Control panel for the end of a tracked carrier, screwed over an opening in a sheet-metal box and sealed by a foam gasket.

Box, from the opening's centre: opening 210 x 76 mm; M6 threads at (±116, ±45), whose 4 mm high heads the panel rests on. There is room for 270 x 120 mm.

It carries, each with its own seal and all reachable in gloves:
- key switch, 22 mm mounting, 30 mm collar
- emergency stop, 22 mm mounting, 40 mm head
- gauge, 52 mm body, 59 mm rim, 62 mm nut behind
- service socket, 22 mm mounting, 26 mm cap, 29 mm nut behind
- charge lamp, 8 mm thread, 11 mm rim
- IEC C14 inlet, body 27 x 19.5 mm, flange 55 x 23 mm, two M3 screws 40 mm apart

The inlet brings mains to a metal panel, so an M5 x 16 stud welded to the panel's back at (54, 0) takes an earth lead with a 10 mm lug.

Someone will hit the stop button: allow 200 N. Rain and mud. 150 a year.

Everything behind the panel has to pass an opening only 76 mm high, so the layout starts there. Key, stop and gauge sit in one row on the centreline. Socket, lamp and inlet share a column at the right, at 22, -4 and -25 mm. The socket's nut then ends at 36.5 mm, inside the opening's 38.

The stop button is at -42 mm. Its head stays 6 mm from the key's collar and 5.5 mm from the gauge's rim.

The panel is laser-cut from 3 mm S235, 254 x 110 mm, and painted yellow all over. Red paint would hide the red stop button, which ISO 13850 wants on a yellow background. Switch holes are 22.3 mm and the gauge's is 52.5. The inlet's two holes are tapped M3, so it needs no nuts. The earth stud is welded on before painting and isn't in the program. Its thread and the seat of its lug are masked, as paint there would insulate the earth lead. The lug clears the gauge's nut by 5 mm.

The inlet's seal keeps water out of the box, but not rain and mud off its mains pins. A rubber C14 cap does that, on a strap 1 mm thick under one of the inlet's screws. These are M3 x 8: strap, 3 mm flange, 0.8 mm of squeezed seal and the panel take 7.8 mm, so the screw still fills its thread. The cap comes off only for charging, and mains may be plugged in only in the dry.

Hit with 200 N, the panel spans 232 mm between its screws. The bending moment of 10 N m at the button gives about 77 MPa, well below yield. The 7 mm corner holes leave play for M6 threads set in a welded box.

CAD program (CadQuery, mm):

```python
"""Panel. Painted yellow, as the background of the red stop button."""

import cadquery as cq

COVER_T = 3
PANEL_W = 254
PANEL_H = 110
PANEL_SCREWS = [(u, v) for u in (-116, 116) for v in (-45, 45)]
KEY_AT, STOP_AT, GAUGE_AT, SERVICE_AT, PILOT_AT, INLET_AT = (-83, 0), (-42, 0), (13, 0), (75, 22), (75, -4), (75, -25)
SWITCH_HOLE, INLET_PITCH = 22.3, 40  # IEC 60947-5-1 mounting hole; IEC 60320 C14 flange
INLET_HOLES = [(INLET_AT[0] + s * INLET_PITCH / 2, INLET_AT[1]) for s in (-1, 1)]


def circles(places, d):
    return cq.Workplane("XY").pushPoints(places).circle(d / 2).extrude(COVER_T)


def oblong(size, r, at=(0, 0)):
    return cq.Workplane("XY").center(*at).rect(*size).extrude(COVER_T).edges("|Z").fillet(r)


def flat_cover(size, r, screws, hole=7):
    return oblong(size, r).cut(circles(screws, hole))


result = (
    flat_cover((PANEL_W, PANEL_H), 8, PANEL_SCREWS)
    .cut(circles([KEY_AT, STOP_AT, SERVICE_AT], SWITCH_HOLE))
    .cut(circles([GAUGE_AT], 52.5))
    .cut(circles([PILOT_AT], 8.2))
    .cut(oblong((27.5, 20), 2, INLET_AT))
    .cut(circles(INLET_HOLES, 3))
)
```
